A robot picks up woven plastic bags of 25 kg, later 50 kg, by stabbing the cloth with ten of these and spreading them. That makes 1,000 a year, plus spares.

- Each hangs from a stainless bar 20 mm thick, through an 8.2 mm hole, and is held from above by an M8 lock nut 9.2 mm high. It must be replaceable with the gripper in place.
- A comb rests round it with its underside 15 mm below the bar, in a slot 14 mm wide. It later travels down to 115 mm below the bar and must pass the tip.
- Sideways load: about 100 N at the tip in each grip; 500 N if one needle catches the whole row's pull.
- The cloth must slide off easily, and no rust may reach the pellets.

Above the point, the tightest spot is the 8 mm stud just above the shoulder. With 100 N at the tip, 87 mm away, it sees 8,700 / 50 = 173 MPa; if one needle catches the whole row's pull, about 870 MPa. Soft stainless would bend, so the needle is 420, hardened right through and polished to let the cloth slip.

The point is tighter still, and sets the width of the tip. A tip 0.8 mm across would be 1.2 mm across 1.7 mm higher up, where 100 N at the very tip gives 170 / 0.17 = 1,000 MPa. Hardened 420 yields at about 1,400 MPa, so it would bear that; 500 N there would give 5,000 MPa and break the end off among the pellets. So the tip is 2 mm across, with its edge rounded to 0.5 mm: the worst spot, 5 mm up, sees 2,500 / 2.65 = 940 MPa at 500 N. Whether so blunt a tip still parts the weave must be tried on the bags.

It is turned from ground rod of 10 mm, which leaves 2 mm on each side in the comb's slot. Of its 87 mm, 72 mm show below the comb: a slender 40 mm point that parts the weave, then 32 mm of full shank to hold the cloth. The comb ends 28 mm beyond the tip.

The 32 mm stud passes the bar and the nut with 3 mm to spare. A 3 mm cross hole takes a pin that holds the needle while the nut is turned; the comb must be run down first, as at rest it partly covers the hole. The shoulder seats on a ring only 0.9 mm wide, which limits how hard the nut may be tightened.

The model, in CadQuery:

```python
"""Needle."""

import cadquery as cq

NEEDLE_D = 10
NEEDLE_L = 87
NEEDLE_STUD = 32
TOMMY_D = 3  # a pin through it holds the needle while its nut is tightened
NEEDLE_POINT = 40
NEEDLE_TIP, TIP_ROUND = 2, 0.5  # a thinner tip breaks off when one needle catches the whole row's pull
NEEDLE_SECTION = [(0, -NEEDLE_L), (NEEDLE_TIP / 2, -NEEDLE_L), (NEEDLE_D / 2, NEEDLE_POINT - NEEDLE_L), (NEEDLE_D / 2, 0), (4, 0), (4, NEEDLE_STUD - 1), (3, NEEDLE_STUD), (0, NEEDLE_STUD)]

needle = (
    cq.Workplane("XZ")
    .polyline(NEEDLE_SECTION)
    .close()
    .revolve(360, (0, 0, 0), (0, 1, 0))
    .faces("<Z")
    .edges()
    .fillet(TIP_ROUND)
)
tommy_hole = cq.Workplane("YZ", origin=(0, 0, -12)).circle(TOMMY_D / 2).extrude(NEEDLE_D, both=True)

result = needle.cut(tommy_hole)
```
